Two eyeballs, 29 mm across with centres 42 mm apart, look out of round face openings 33.4 mm wide, and both need upper lids that move as one; positions are from the point midway between the eyes. Behind its centre each eyeball runs on as a skirt, which ends 3 mm back at 28.8 mm across, and it turns 25° to each side. The lids turn about the line through both centres, on 2 mm pins that stick inward from walls at 38.6 mm to each side. At rest their edge is 15° above the line of sight, and it must rise by 20° and fall by 40° as a slider moves 2.5 mm back and 5 mm forward. The slider has an upright fork in the middle, 2.8 mm thick, whose slot is 2.8 mm wide and reaches from 2.8 to 8.6 mm above the axis; in a jam it pushes with 15 N. The toy sells 50,000 a year.

Both lids and their crank are one ABS moulding, so they cannot get out of step. The shells run from 15 to 16.2 mm radius. That puts 0.5 mm between lid and eyeball, but 0.3 mm at the end of the eyeball's skirt, and 0.5 mm between lid and face. Each spans 90°, so its rear edge stays up when the lid is down.

The stroke sets the crank. With a 7.5 mm throw that swings from 35° behind upright to 25° in front, the pin moves 7.5 × (sin 35° + sin 25°) = 7.5 mm, and at rest it leans back 15°.

The crank pin is 2.5 mm thick and spans 3.6 mm between its webs. Between the webs alone, a 15 N jam bends it with 15 × 3.6 / 4 = 13.5 N·mm, about 9 MPa. A second, thinner bar on the other side of the axis closes the crank into a loop and stiffens it.

Held only at their ends, 37 mm from the middle, the lids would break in a jam: 15 N would bend the middle with 7.5 × 37 = 278 N·mm. That is about 140 MPa on the crank's two bars, and ABS yields near 40 MPa. A plain 4.4 mm shaft would meet each lid in a joint 3.1 mm wide and 1.2 mm thick, and 7.5 × 32 = 240 N·mm would put about 320 MPa on it.

So a disc of 5.9 mm radius on each side of the crank stops on the inside of the face, which lies 6.4 mm in front of the axis; the face's designer is asked to keep it there. A cam pushes the slider forward, and only a spring of about 2 N draws it back. Once the middle has given 0.5 mm, the face therefore takes the rest of the push. Its bridge between the openings, over 8 mm wide and 2.4 mm thick, bears 15 N with about 16 MPa.

Even if the crank's bars took all of that 0.5 mm, at the crank's full lean of 35°, they would bend by 2 × 0.5 / 37 / cos 35° = 0.033 rad over their 3.6 mm. With a modulus of 2,300 MPa that puts 2300 × 1.25 × 0.033 / 3.6 = 26 MPa on the crank pin, or 35 MPa with its own 9 MPa. The discs also widen the joints to 8.3 mm. There the same bend gives at most 52 N·mm, about 26 MPa, and the push's twist of 15 × 7.5 = 113 N·mm adds about 8 MPa.

Hubs at the ends are bored 2.1 mm and clear the walls by 0.3 mm. A turning eye's skirt passes the inner ends of hubs and discs by 0.2 mm; if the lids lie against one wall, it touches and pushes them back by 0.1 mm. The lids are sprayed silver.

The model, in OpenSCAD:

```openscad
// Lids. Both lids on one crankshaft along X; the crank points along -Y, and a tie that stiffens it along +Y.
//
// The origin is midway between the eyes. Drawn opened 75 degrees further than at rest.
// In a jam the discs beside the crank stop on the inside of the face.

$fn = 96;
eps = 0.01;

PIN = 2.0;
EYE_X = 21;
LID_R = [15, 16.2];
LID_EDGE = 15;
LID_SPAN = 90;
LID_PULL = 15;
LID_CRANK = 7.5;
LID_CRANK_D = 2.5;
LID_HUB = [35.9, 38.3, 4.4];
LID_TIE = [4, 1.8];
LID_STOP = 5.9;  // radius of the discs; the inside of the face lies 6.4 in front of the axis

first = LID_EDGE + 90 - LID_PULL;
end = EYE_X - LID_R[0] + 0.1;

// Stands children up along X: their x runs along Y, their y along Z.
module along_x() {
    rotate([90, 0, 90]) children();
}

module slot(from, to, d) {
    hull()
        for (x = [from, to])
            translate([x, 0]) circle(d = d);
}

module shell() {
    rotate([first, 0, 0])
        along_x()
            rotate_extrude(angle = LID_SPAN)
                translate([0, EYE_X])
                    intersection() {
                        difference() {
                            circle(r = LID_R[1]);
                            circle(r = LID_R[0]);
                        }
                        translate([0, -LID_R[1] - 1])
                            square([LID_R[1] + 1, 2 * LID_R[1] + 2]);
                    }
}

// A hole of diameter d from start out through face, with a chamfered mouth.
module pin_hole(d, start, face, size) {
    long = size + 0.05;
    translate([0, 0, start])
        cylinder(d = d, h = face + 1 - start);
    translate([0, 0, face - long])
        cylinder(r1 = d / 2 - 0.05, r2 = d / 2 - 0.05 + long + eps, h = long + eps);
}

module lid() {
    difference() {
        union() {
            shell();
            along_x() {
                translate([0, 0, LID_HUB[0]])
                    cylinder(d = LID_HUB[2], h = LID_HUB[1] - LID_HUB[0]);
                // disc that joins crank and lid, thinner toward its rim for draft
                rotate_extrude()
                    polygon([[0, 2], [0, end], [2.2, end], [LID_STOP, end - 0.05], [LID_STOP, 2.05]]);
                translate([0, 0, 1.8])
                    linear_extrude(2) {
                        slot(-LID_CRANK, 0, 4.4);
                        slot(0, LID_TIE[0], 3);
                    }
            }
        }
        along_x()
            pin_hole(PIN + 0.1, LID_HUB[0] - 0.5, LID_HUB[1], 0.3);
    }
}

union() {
    lid();
    mirror([1, 0, 0]) lid();
    along_x() {
        translate([-LID_CRANK, 0, 0])
            cylinder(d = LID_CRANK_D, h = 2 * (1.8 + eps), center = true);
        translate([LID_TIE[0], 0, 0])
            cylinder(d = LID_TIE[1], h = 2 * (1.8 + eps), center = true);
    }
}
```
